- Backbone of a motorised slide, bolted to a flat bed. Sizes in mm: x from the unit's front, y from the centre, z from the bed.
- Bed: M5 at x 29, 119, 209, 299, y ±31; 4 mm pins at x 49 and 279, y 31.
- Two rails, 9 wide, x 18.5 to 248.5, y ±27, underside z 16; M3 every 38 from x 37.5.
- Front bearing block on z 16: M5 (11, ±22.5), pins (10, ±30.5).
- Rear block on z 16: M3 at x 253.5, 263, 272.5, y ±27; pins (263, ±33.5). Between the ledges it hangs to z 4.5, 32 wide from x 221 and 40 wide from x 247 to 285.
- Carriage keel, 33.8 wide, passes at z 5.5; its arms at z 33.5; the ball nut's flange, 32 wide, at z 5.
- Motor: 40 square, axis z 25, x 285 to 365.5.
- End plates at x 4.5 and 371.5: four M3 each, at y ±30, z 4.7 and y ±38.2, z 11.7.
- Earth screw: M3 at (288, 32) on z 17, on bare metal.
- Sensors clamp along the -y side at z 22.7; their plugs and leads pass through the slot below, at z 6.1, into the rear bay.
- Plugs in the rear plate: sensors at y -28.5, z 15, 10 across, from x 349.5; motor power at y 29, z 22, 15 across, from x 357.5. The motor's encoder plug reaches down to z 12 at y 23 to 29.5, and its lead loops forward to x 323.
- Carries 30 kg; 5.9 kN end crash at z 25.
- 400 a year; other lengths will follow.

Every neighbour sits on one long, constant section, and other lengths will share it, so an extrusion die pays. I saw 6063-T6 to 367 mm, mill it and anodise it.

The channel is 36 mm wide, which leaves the keel 1.1 mm each side and 1.5 mm above the floor. The ball nut's flange hangs lower and clears the floor by 1 mm. Thick ledges on both sides take the threads from above and below. They are extruded to z 17 and milled to 16, so each rail gets a 1 mm shoulder on its inner side to locate it, with 0.3 mm free outside.

The underside is relieved by 0.8 mm in the middle, which leaves two feet. These are machined first, and all seats are then cut in one set-up with the base lying on them. Bolting it to a flat bed then leaves the rails straight.

The rear is pocketed to z 4 for the motor, 1 mm below its frame, and for the rear block, 0.5 mm below its body. A T-slot at z 22.7 takes the sensors anywhere along the side. The walls stop at z 30, 3.5 mm under the arms.

CAD program (build123d, mm):

```python
"""Base."""

import math
from build123d import *

WIDTH = 85
LENGTH = 376
SIDE = WIDTH / 2
PITCH = {2: 0.4, 2.5: 0.45, 3: 0.5, 4: 0.7, 5: 0.8}  # ISO coarse
DRILL_POINT = 140
PLATE_T = 4.5  # thickness of each end plate; the base lies between them
END_SCREWS = [(side * y, z) for side in (-1, 1) for y, z in ((30, 4.7), (38.2, 11.7))]
END_THREAD = 9.5
BASE_END = LENGTH - PLATE_T
BASE_L = BASE_END - PLATE_T
WALL_TOP, WALL_IN = 30, 38.2
RIM_Y, RIM_Z = 41.6, 25.8  # the wall steps in above the sensor slot
RIM_STEP_Y, RIM_STEP = 39.6, 0.3
RECESS_Y, RECESS_Z0, RECESS_Z1 = 41.8, 10.7, 19.6
RAMP = 0.6  # height of the slopes at rim and recess
RELIEF_Y, RELIEF_H, RELIEF_RAMP = 22.5, 0.8, 2  # under the middle of the floor
FLOOR_Z = 4
LEDGE_Y, LEDGE_Z = 18, 17
FOOT_SLOT = (6.1, 3.8, 5.8, 1.4, 5.2)  # height, mouth, room, lip, depth; takes toe clamps, or M3 square nuts DIN 562 while the front plate is off
SENSOR_SLOT = (22.7, 2.8, 4.4, 1, 3.4)
WEB_IN, WEB_Z = 38, 25  # the wall thickens behind the sensor slot
DIE_R = 0.3
SEAT_Z = 16  # milled in one set-up for the rails and both bearing blocks, with the base on its finished feet
SEAT_PLAY = 0.3  # on the outer side of each rail
POCKET_R = 5.5
BASE_POCKETS = {  # from x, to x, from y, to y, floor
    "front block seat": (-2, 22, -37.6, 37.6, SEAT_Z),
    "bearing block seat": (240, 284, -37.6, 37.6, SEAT_Z),
    "motor bay": (242, LENGTH + 5, -21, 21, FLOOR_Z),
    "step beside the motor": (278, LENGTH + 5, -26, 26, 11),
    "way from the foot slot": (308, 345, -37.6, -10, FLOOR_Z),  # as high as the slot's mouth: the sensor plugs pass it
    "room for the sensor connector": (338, LENGTH + 5, -35, -15, 7.5),
    "room for the motor leads": (318, LENGTH + 5, 16, 36, 11),
}
MOUNT_HOLES = [(29 + 90 * k, side * 31) for k in range(4) for side in (-1, 1)]  # bolted to the machine by M5 from below
MOUNT_THREAD = 9
MOUNT_DOWELS = [(49, 31), (279, 31)]  # in the underside
LOCATING_D, LOCATING_DEPTH = 4, 6  # 4 H7 for the bed's ISO 2338 pins
BASE_THREAD = 8  # depth of the M3 threads in the ledges
EARTH_AT = (288, 32)  # seat and thread are masked in anodising
RAIL_Y = 27
RAIL_X = 18.5
RAIL_W = 9
RAIL_PITCH, RAIL_HOLES = 38, 6
RAIL_HOLE_X = [RAIL_PITCH * (k + 0.5) for k in range(RAIL_HOLES)]
FRONT_FOOT_SCREWS = [(11, side * 22.5) for side in (-1, 1)]
FRONT_FOOT_THREAD = 10.2
FRONT_DOWELS = [(10, side * 30.5) for side in (-1, 1)]
BODY_X = 247
FOOT_X = 249
FOOT_END = 277
FOOT_SCREWS = [(x, side * RAIL_Y) for side in (-1, 1) for x in (253.5, (FOOT_X + FOOT_END) / 2, 272.5)]
DOWELS = [((FOOT_X + FOOT_END) / 2, side * 33.5) for side in (-1, 1)]
DOWEL_D = 4
DOWEL_DEPTH = 6
DOWEL_PRESS = 0.02
FROM_X = (Align.MIN, Align.CENTER, Align.MIN)


def facing(origin, normal):
    """A place whose z points out of a face."""
    return Plane(origin, z_dir=normal).location


def core_d(d):
    """Tap drill."""
    return round(d - PITCH[d], 2)


def core_depth(d, thread):
    """Full-diameter depth of the tap drill."""
    return thread + 2 * PITCH[d]


def point_length(d):
    return d / 2 / math.tan(math.radians(DRILL_POINT / 2))


def turned(*profile):
    """A solid of revolution about z, from (radius, z) corners."""
    with BuildPart() as body:
        with BuildSketch(Plane.XZ):
            Polygon(*profile, align=None)
        revolve(axis=Axis.Z)
    return body.part


def tapped_hole(d, thread):
    """The room of a blind tapped hole, from z = 0 down."""
    r, deep = core_d(d) / 2, core_depth(d, thread)
    return turned((0, 0), (0, -deep - point_length(2 * r)), (r, -deep), (r, -thread), (d / 2, -thread), (d / 2, 0))


def dowel_hole(d, depth):
    """The room of a blind hole reamed to depth, with the drilled end below it."""
    r = round(d) / 2 - 0.1
    return turned((0, 0), (0, -depth - 1 - point_length(2 * r)), (r, -depth - 1), (r, -depth), (d / 2, -depth), (d / 2, -0.3), (d / 2 + 0.3, 0))


def both_sides(half):
    """Closes a half outline, which runs upward on the +y side, by its mirror image."""
    return [*half, *[(-y, z) for y, z in reversed(half)]]


def corners(sketch, *points):
    """The vertices of a sketch at these (y, z), on either side."""
    return [v for v in sketch.vertices() if any(math.dist((abs(v.X), v.Y), p) < 0.01 for p in points)]


def t_slot(z, mouth, room, lip, depth):
    lower = [(SIDE, -mouth / 2), (SIDE - lip, -mouth / 2), (SIDE - lip, -room / 2), (SIDE - depth, -room / 2)]
    return [(y, z + h) for y, h in lower] + [(y, z - h) for y, h in reversed(lower)]


def base_section(stock=0):
    """As finished; with stock under the feet and on their edges, as extruded."""
    mouth, *foot_slot = t_slot(*FOOT_SLOT)
    half = [(RELIEF_Y - RELIEF_RAMP, RELIEF_H), (RELIEF_Y + stock * RELIEF_RAMP / RELIEF_H, -stock), (SIDE + stock, -stock), (SIDE + stock, mouth[1]), *foot_slot,
            (SIDE, RECESS_Z0), (RECESS_Y, RECESS_Z0 + RAMP), (RECESS_Y, RECESS_Z1 - RAMP), (SIDE, RECESS_Z1), *t_slot(*SENSOR_SLOT),
            (SIDE, RIM_Z), (RIM_Y, RIM_Z + RAMP), (RIM_Y, WALL_TOP), (RIM_STEP_Y, WALL_TOP), (RIM_STEP_Y - RIM_STEP, WALL_TOP - RIM_STEP),
            (WALL_IN, WALL_TOP - RIM_STEP), (WALL_IN, WEB_Z + RAMP), (WEB_IN, WEB_Z), (WEB_IN, LEDGE_Z), (LEDGE_Y, LEDGE_Z), (LEDGE_Y, FLOOR_Z)]
    with BuildSketch() as section:
        Polygon(*both_sides(half), align=None)
        fillet([v for v in section.vertices() if stock or v not in corners(section, *half[1:4])], DIE_R)
    return section.sketch


with BuildPart() as base:
    with BuildSketch(Plane.YZ.offset(PLATE_T)):
        add(base_section())
    extrude(amount=BASE_L)
    with Locations(*[(0, side * (RAIL_Y + SEAT_PLAY / 2), SEAT_Z) for side in (-1, 1)]):  # rail seats, with the datum shoulder inside
        Box(BODY_X + POCKET_R, RAIL_W + SEAT_PLAY, WALL_TOP, align=FROM_X, mode=Mode.SUBTRACT)
    for x0, x1, y0, y1, floor in BASE_POCKETS.values():
        with BuildSketch(Plane.XY.offset(floor)):
            with Locations(((x0 + x1) / 2, (y0 + y1) / 2)):
                RectangleRounded(x1 - x0, y1 - y0, POCKET_R)
        extrude(amount=WALL_TOP, mode=Mode.SUBTRACT)
    with Locations(*[(RAIL_X + x, side * RAIL_Y, SEAT_Z) for x in RAIL_HOLE_X for side in (-1, 1)], *[(x, y, SEAT_Z) for x, y in FOOT_SCREWS], (*EARTH_AT, LEDGE_Z)):
        add(tapped_hole(3, BASE_THREAD), mode=Mode.SUBTRACT)
    with Locations(*[(x, y, SEAT_Z) for x, y in FRONT_FOOT_SCREWS]):
        add(tapped_hole(5, FRONT_FOOT_THREAD), mode=Mode.SUBTRACT)
    with Locations(*[(x, y, SEAT_Z) for x, y in DOWELS + FRONT_DOWELS]):
        add(dowel_hole(DOWEL_D - DOWEL_PRESS, DOWEL_DEPTH), mode=Mode.SUBTRACT)
    with Locations(*[facing((x, y, 0), (0, 0, -1)) for x, y in MOUNT_DOWELS]):
        add(dowel_hole(LOCATING_D, LOCATING_DEPTH), mode=Mode.SUBTRACT)
    with Locations(*[facing((x, y, 0), (0, 0, -1)) for x, y in MOUNT_HOLES]):
        add(tapped_hole(5, MOUNT_THREAD), mode=Mode.SUBTRACT)
    with Locations(*[facing((x, y, z), (way, 0, 0)) for x, way in ((PLATE_T, -1), (BASE_END, 1)) for y, z in END_SCREWS]):
        add(tapped_hole(3, END_THREAD), mode=Mode.SUBTRACT)

result = base.part
```
